Side frame for the right of a 1U rack console with two drawers. 2,000 a year; dry indoor air.

Datum: x from the unit's centreline, y back from the rack ear's front face, z up from the unit's underside.

- Display slide, on edge: its back at x = 214.5, z 13.5 to 40.5, y 37.5 to 610. M3 screws at y 66 and 76, z 21.8.
- Keyboard slide, flat: underside at z = 3, centred on x = 187.5, 27 wide. M3 at y 31, 150, 320, 495.
- Switch chassis: floor on z = 3, M3 at x 187.5, y 527 and 600.
- Front ear and stop block, inside the wall: two M4 at y 31, z 10.8 and 32.8; one M3 from below at x 206, y 31.
- Rear bracket's guide, outside: M3 at y 245, 410, 575, z 21.8, put in from inside through the display slide and the wall into threads in the guide, so that they hold the slide too. The bracket slides past from x = 216.3.
- Rear cover: underside at z = 42.6, M3 at x 183, y 450.
- A 5 mm lock pin passes through at y 20, z 31.
- The display drawer sets the spacing of the two frames, within 1 mm a side.
- Hands on the keyboard: 181 N down at y 17, 131 N up at y 157.

The two slides need a wall and a ledge at right angles, so one folded section does both jobs. S355 sheet, 1.5 thick, fills the space between the display slide and the passing bracket to within 0.3. It is laser-cut, folded and powder-coated, with the threads masked.

The ledge is 42 wide and reaches in to x = 174, under the full width of the keyboard slide. A 10 wide lip stiffens the wall's top edge and clears the display slide by 0.6. A tab 14 wide runs 29 inwards from the lip to reach the cover's screw.

The ledge's slide and chassis holes are slots, 5.4 x 3.4 across the unit. An M3 screw can shift 1.2 either way, so the display drawer sets the spacing before these screws are tightened. The cover's screw needs the same play: the tab's thread moves up to 1 with the frame, and a round countersunk 3.4 hole in the cover would give at most 0.2, so the screw could miss by 0.8. The cover's designer is therefore asked for a slot there, 5.8 x 3.4 across the unit and countersunk along its whole length, 7.2 x 4.8 at the top. The 4.8 head can then shift 1.2 either way and still lie flush, and the tab keeps a plain M3 thread. The hole at x = 206 hangs the ledge's loaded front end on the stop block.

The lock pin's opening is a 6.4 wide slot, open at the front edge. The M4 holes are countersunk, so their screws lie flush.

The model, in OpenSCAD:

```openscad
// Right frame.

$fn = 96;
eps = 0.01;

M3 = 3;
M4 = 4;
M3_CLEAR = 3.4;
SINK = 1.6;
MID = 21.8;
EAR_T = 2;
EAR_END = 37;
EAR_RAMP = 15;
FRAME_X = 216;
FRAME_T = 1.5;
FRAME_Y = [EAR_RAMP + EAR_T, 614.5];
FRAME_Z = [1.5, 42.6];
LEDGE_X = 174;
LIP_X = 206;
BLOCK_Y = [25, EAR_END];
FLOAT_SLOT = [5.4, M3_CLEAR];  // the carriage sets the frames' spacing; keyboard slides and chassis float in slots
GUIDE_SCREW_Y = [245, 410, 575];
SLIDE_SCREW_Y = [66, 76];
DISPLAY_IN = 43;
FLAT_X = 187.5;
HINGE_Y = 347.5;
PIN_HOLE = 5.4;
PIN_Z = 31;
FRONT_PIN_Y = 369.5;
LOCK_Y = HINGE_Y + DISPLAY_IN - FRONT_PIN_Y - 1;  // the pins drop in just before the slides' stops
COVER_Y = 443;

EAR_SCREWS = [for (z = [-11, 11]) [(BLOCK_Y[0] + BLOCK_Y[1]) / 2, MID + z]];
FOOT_SCREWS = [[206, (BLOCK_Y[0] + BLOCK_Y[1]) / 2]];  // they hang the ledge's front end on the block
SLIDE_SCREWS = [for (y = SLIDE_SCREW_Y) [y, MID]];
GUIDE_SCREWS = [for (y = GUIDE_SCREW_Y) [y, MID]];
LEDGE_SCREWS = [for (y = [31, 150, 320, 495]) [FLAT_X, y]];
CHASSIS_SCREWS = [for (y = [527, 600]) [FLAT_X, y]];
TAB_SCREWS = [[183, COVER_Y + 7]];

z0 = FRAME_Z[0];
z1 = FRAME_Z[1];
bend = 2 * FRAME_T;  // outer radius; the inner one is FRAME_T
screw_depth = 3;

// quarter arc about c, from angle a to angle b
function arc(c, r, a, b) =
    let (n = $fn / 4)
    [for (i = [0 : n]) let (t = a + (b - a) * i / n) c + r * [cos(t), sin(t)]];

module profile() {
    low = [FRAME_X - bend, z0 + bend];
    high = [FRAME_X - bend, z1 - bend];
    polygon(concat(
        [[LEDGE_X, z0]],
        arc(low, bend, -90, 0),
        arc(high, bend, 0, 90),
        [[LIP_X, z1], [LIP_X, z1 - FRAME_T]],
        arc(high, FRAME_T, 90, 0),
        arc(low, FRAME_T, 0, -90),
        [[LEDGE_X, z0 + FRAME_T]]
    ));
}

// overall length along x, width along y
module slot(length, width) {
    hull()
        for (s = [-1, 1])
            translate([s * (length - width) / 2, 0]) circle(d = width);
}

// carries the cover
module tab() {
    translate([177, COVER_Y, z1 - FRAME_T])
        cube([LIP_X - 177 + eps, 14, FRAME_T]);
}

// room for the lock pin
module lock_slot() {
    translate([FRAME_X - FRAME_T / 2, FRAME_Y[0], PIN_Z])
        rotate([90, 0, 90])
            linear_extrude(2 * FRAME_T, center = true)
                slot(2 * (LOCK_Y - FRAME_Y[0]) + PIN_HOLE + 1, PIN_HOLE + 1);
}

module float_slots() {
    for (p = concat(LEDGE_SCREWS, CHASSIS_SCREWS))
        translate(p)
            linear_extrude(z0 + FRAME_T + eps) slot(FLOAT_SLOT[0], FLOAT_SLOT[1]);
}

module foot_holes() {
    for (p = FOOT_SCREWS)
        translate(p) cylinder(d = M3_CLEAR, h = z0 + FRAME_T + eps);
}

// places children at [y, z] points on the outer wall, with z pointing inwards
module on_wall(points) {
    for (p = points)
        translate([FRAME_X, p[0], p[1]]) rotate([0, -90, 0]) children();
}

module hole(d) {
    translate([0, 0, -eps]) cylinder(d = d, h = screw_depth + eps);
}

module csk_hole(d, csk_d) {
    hole(d);
    // 90 degree countersink
    translate([0, 0, -eps])
        cylinder(r1 = csk_d / 2 + eps, r2 = 0, h = csk_d / 2 + eps);
}

difference() {
    union() {
        translate([0, FRAME_Y[1], 0])
            rotate([90, 0, 0])
                linear_extrude(FRAME_Y[1] - FRAME_Y[0]) profile();
        tab();
    }
    lock_slot();
    float_slots();
    foot_holes();
    on_wall(EAR_SCREWS) csk_hole(M4 + 0.4, SINK * M4);
    on_wall(SLIDE_SCREWS) hole(M3);
    on_wall(GUIDE_SCREWS) hole(M3_CLEAR);
    for (p = TAB_SCREWS)
        translate([p[0], p[1], z1]) rotate([180, 0, 0]) hole(M3);
}
```
